- Front leaf of the comb on which a posed figure's trunk leans sideways. It is seen from the front.
- Datum: the lean bolt, M8, running front to back. x points sideways, z up, y backward.
- The leaf's mid-plane is at y = -60. Leaves of the belly lie 10 mm ahead and behind, mid-plane to mid-plane, each 9.5 thick. The one behind brings its own raised ring; the one ahead is flat.
- The bolt squeezes the stack with 1,840 N, and this leaf brakes on both faces.
- Below: a base 18 mm thick with its top at z = -26. Its front edge is at y = -70, straight only for x = ±28 and rounded away beyond.
- Above: the belly's roof, underside at z = 34, leaning 21 degrees each way.
- One a year, in dry indoor air.

Start with the roof: at 21 degrees a point at (84, 4) rises to 84 × sin 21° + 4 × cos 21° = 33.8 mm, just under its 34. That sets the widest corners, 168 mm apart, and the top slopes from them to a crown at z = 24.

The leaf is birch plywood, routed and faced to 9.5 mm. On its front a ring 0.5 high, 32 mm outside and 24 inside, reaches the flat leaf ahead. Two faces at 0.3 × 1840 × 0.0141 = 7.8 N m each put about 16 N m into the root.

One tenon takes it, 56 wide and 12 deep, with about 1,165 mm² of glue on its two faces. It ends where the base's front edge begins to curve, so about 5 mm of wood stays in front of it along its whole width. A wider one would thin that wall at its ends.

The part in CadQuery (millimetres):

```python
"""Collar face, drawn as seen from the front: x is the brief's x, y is its z, and z runs forward from its y = -55."""

import cadquery as cq

PLY = 10
DISC = 12
CORE = 18
INSIDE_R = 3.5
LEAD_IN = 0.6
BORE = {4: 4.3, 5: 5.3, 6: 6.4, 8: 8.4, 10: 10.5}  # pivot holes by bolt size: ISO 273, fine
RUN = 0.5  # on each face of a leaf, and round a sleeve
LEAF_TOP = PLY - RUN / 2
LAND = (32, 24)
WAIST_Z = 1188
COLLAR_Z = 1301
WAIST_TOP = 57
COLLAR_FLOOR = WAIST_Z + WAIST_TOP + DISC + CORE - COLLAR_Z
COLLAR_FACE_EDGE = [(52, COLLAR_FLOOR), (84, 4), (20, 24)]
FACE_TENON, FACE_TENON_DEPTH = 56, 12

flank = FACE_TENON / 2
tip = COLLAR_FLOOR - FACE_TENON_DEPTH
(floor_u, floor_v), (side_u, side_v), (top_u, top_v) = COLLAR_FACE_EDGE

# The leaf with its tenon. The cutter's reliefs are in the tenon's flanks, where the mortise hides them.
leaf = (
    cq.Workplane("XY", origin=(0, 0, RUN / 2))
    .moveTo(-flank, tip)
    .lineTo(flank, tip)
    .lineTo(flank, COLLAR_FLOOR - 2 * INSIDE_R)
    .threePointArc((flank - INSIDE_R, COLLAR_FLOOR - INSIDE_R), (flank, COLLAR_FLOOR))
    .lineTo(floor_u, floor_v)
    .lineTo(side_u, side_v)
    .lineTo(top_u, top_v)
    .lineTo(-top_u, top_v)
    .lineTo(-side_u, side_v)
    .lineTo(-floor_u, floor_v)
    .lineTo(-flank, COLLAR_FLOOR)
    .threePointArc((-flank + INSIDE_R, COLLAR_FLOOR - INSIDE_R), (-flank, COLLAR_FLOOR - 2 * INSIDE_R))
    .close()
    .moveTo(0, 0)
    .circle(BORE[8] / 2)
    .extrude(PLY - RUN)
)

# The lead-in on both sides, round the rim and at the hole
leaf = leaf.faces("|Z").edges().chamfer(LEAD_IN)

# The land that reaches across to the next leaf
land = (
    cq.Workplane("XY", origin=(0, 0, LEAF_TOP))
    .circle(LAND[0] / 2)
    .circle(LAND[1] / 2)
    .extrude(RUN)
)

result = leaf.union(land)
```
